A person stands in the lifted cab of an order picker. At each front corner a guard rail closes the space between the cab's front structure and the platform's side edge. Heights are in mm above the platform sheet, widths outward from the front structure's side face.

- The rail is welded to that side face, which is flat and higher than the rail, and to the platform, whose edge is at 347.
- A folding gate's top bar, 30 wide and centred at 285, comes to rest above the rail with its underside at 706. The rail must not touch it.
- A knee bar at a height of 386 joins the rail's upright part.
- A person may push with 1,000 N in any direction.
- Hands slide along it: no sharp corners.
- Indoor use, 800 a year.

Hands and the two weld points suggest one round tube with a single bend. It rises from the platform at 330 mm out, turns through 90°, and runs level to the front structure.

The gate sets the height. With its centre at 689 mm, a 30 mm tube tops out at 704, 2 mm under the gate's bar. That is low for a guard rail, so the picker also needs a harness.

For strength I take the worst case, a 1,000 N push at the corner carried by the level leg alone: 330 N·m on a section modulus of 1,565 mm³ gives 211 MPa. S235 would leave almost nothing in reserve, so the tube is S355 with a 3 mm wall. The upright and the knee bar help in practice.

The bend has a centreline radius of 60 mm, twice the diameter, which this wall takes without wrinkling. The rail is powder-coated grey.

The model, in build123d:

```python
"""Front rail. z counts from the floor with the cab lowered, and x from the truck's middle: the platform sheet's top is at z = 204, the front structure's side face at x = 250."""

from functools import cache
from build123d import *

POST_X = 210
POST = 80
POST_OUT = POST_X + POST / 2
CAB_HALF = 600
PLATFORM_Z, SHEET_T = 200, 4
GATE_LEVELS = (325, 625, 925)  # the gate's foot, knee and hand bar, above the floor; they are low, so the picker also wears a lanyard
GATE_BAR = 30
GUARD_X = CAB_HALF - 20
GUARD_TUBE = 30
GUARD_BEND = 60
S355 = "structural steel S355"
GREY = "#b4bcc9 paint"
CUT = Mode.SUBTRACT
PIECES = {}


def listed(make, name, facts):
    piece = cache(make)
    piece.title = name or make.__name__[5:].replace("_", " ").capitalize()
    PIECES[piece.title] = facts
    return piece


def made(material, finish, name=None, **facts):
    return lambda make: listed(make, name, {"folder": make.__name__[5:], "material": material, "finish": finish, **facts})


def bent_tube(d, wall, corners, radius):
    with BuildLine(mode=Mode.PRIVATE) as path:
        FilletPolyline(*corners, radius=radius)
    with BuildSketch(Plane(corners[0], z_dir=Vector(corners[1]) - Vector(corners[0])), mode=Mode.PRIVATE) as ring:
        Circle(d / 2)
        Circle(d / 2 - wall, mode=CUT)
    sweep(ring.sketch, path.wire())


GUARD_Z = GATE_LEVELS[2] - (GATE_BAR + GUARD_TUBE) / 2 - 2
FRONT_RAIL_PATH = [(GUARD_X, 0, PLATFORM_Z + SHEET_T), (GUARD_X, 0, GUARD_Z), (POST_OUT, 0, GUARD_Z)]


@made(S355, GREY)
def make_front_rail():
    with BuildPart() as part:
        bent_tube(GUARD_TUBE, 3, FRONT_RAIL_PATH, GUARD_BEND)
    return part.part


result = make_front_rail()
```
